Design the part that carries the rubber disc of a water reducing valve. It hangs from the stem; depths are from the stem's end face, with the valve open.
- Stem: end face 11 mm across, tapped M6, 11 mm deep. A loose spacer inside must be held up at 9 mm above the face.
- Disc: 19 mm across, 3 mm thick, 8.2 mm hole. Clamp it with about a fifth of squeeze.
- Seat above: 15.5 mm bore. Round it, 0.6 mm higher than the seat, is a stop face 17.7 to 23.8 mm across. The holder must meet this before the disc is over-squeezed.
- Guide below: 10.5 mm bore from 7.4 to 14.9 mm deep. It leads on to a gauge port that must always see the water round the holder. A plug can reach up to 14.4 mm deep.
- It is fitted through a 25.2 mm bore, with a screwdriver.
- Stroke 3.6 mm; pull up to 2.9 kN.
- Lead-free; 60,000 a year.

Stud, cup and tail lie on one axis without undercuts, so the holder is cold headed in three blows, then slotted and thread rolled. Phosphor bronze is lead-free and gains strength in heading. The thread starts one pitch from the shoulder, because rolling cannot reach it.

The cup is 21.6 mm outside with a 19 mm recess. An 8.5 mm spigot, 2.4 mm high, meets the stem's face, so the 3 mm disc is clamped by 0.6 mm whatever the torque. The rim is level with the free disc. It therefore reaches the stop face after the disc has been pressed 0.6 mm into the seat.

The 9 mm stud also holds the spacer up. In the M6 thread, 2.9 kN on 20 mm² gives 145 MPa. The cup's floor is 2.5 mm thick; its bending is to be proved by test.

The 10.2 mm tail ends 14.1 mm deep, clear of the plug. A slot 1.6 mm wide and 8 mm long takes the screwdriver and runs out above the guide, so the gauge port stays open.

The part in FreeCAD (millimetres):

```python
"""Disc holder, upright as in the valve.

Heights ending in _Z count upward from the pipe's axis, with the valve open. The stem's end face, the brief's datum, is at FOOT_Z = -18.1.
"""

import FreeCAD as App
import Part
from FreeCAD import Vector

DISC_SQUEEZE = 0.6
GUIDE_CHAMFER = 1
SEAT_Z = -14.5
STROKE = 3  # until the disc meets the seat
DISC_D = 19
DISC_T = 3
DISC_SPIGOT = 8.5
HOLDER_D, HOLDER_FLOOR, HOLDER_SLOT_W, HOLDER_SLOT_L = 21.6, 2.5, 1.6, 8
HOLDER_TAIL_D, HOLDER_TAIL_Z = 10.2, -32.2  # out of reach of the gauge plug's whole shank
HOLDER_THREAD = 6
HOLDER_PITCH = 1
HOLDER_STUD_L = 9
DISC_TOP_Z = SEAT_Z - STROKE
DISC_Z, FOOT_Z = DISC_TOP_Z - DISC_T, DISC_TOP_Z - DISC_SQUEEZE
SPACER_Z = FOOT_Z + HOLDER_STUD_L
HOLDER_BLANK, HOLDER_THREAD_Z = HOLDER_THREAD - 0.65 * HOLDER_PITCH, FOOT_Z + HOLDER_PITCH  # a rolled thread stops short of the shoulder


def holder_section(stud=HOLDER_THREAD):
    tail, under_z = HOLDER_TAIL_D / 2, DISC_Z - HOLDER_FLOOR
    return [(0, HOLDER_TAIL_Z), (tail - GUIDE_CHAMFER, HOLDER_TAIL_Z), (tail, HOLDER_TAIL_Z + GUIDE_CHAMFER), (tail, under_z - 1.2), (tail + 1.2, under_z),
            (HOLDER_D / 2 - 0.8, under_z), (HOLDER_D / 2, under_z + 0.8), (HOLDER_D / 2, DISC_TOP_Z), (DISC_D / 2, DISC_TOP_Z), (DISC_D / 2, DISC_Z),
            (DISC_SPIGOT / 2, DISC_Z), (DISC_SPIGOT / 2, FOOT_Z), (HOLDER_BLANK / 2, FOOT_Z), (HOLDER_BLANK / 2, HOLDER_THREAD_Z),
            (stud / 2, HOLDER_THREAD_Z + 0.1), (stud / 2, SPACER_Z - 0.6), (HOLDER_THREAD / 2 - 0.7, SPACER_Z), (0, SPACER_Z)]


points = [Vector(r, 0, z) for r, z in holder_section()]
profile = Part.Face(Part.makePolygon(points + points[:1]))
holder = profile.revolve(Vector(0, 0, 0), Vector(0, 0, 1), 360)

# screwdriver slot; it also opens the gauge tapping
slot = Part.makeBox(HOLDER_D, HOLDER_SLOT_W, HOLDER_SLOT_L, Vector(-HOLDER_D / 2, -HOLDER_SLOT_W / 2, HOLDER_TAIL_Z))

result = holder.cut(slot)
Part.show(result)
```
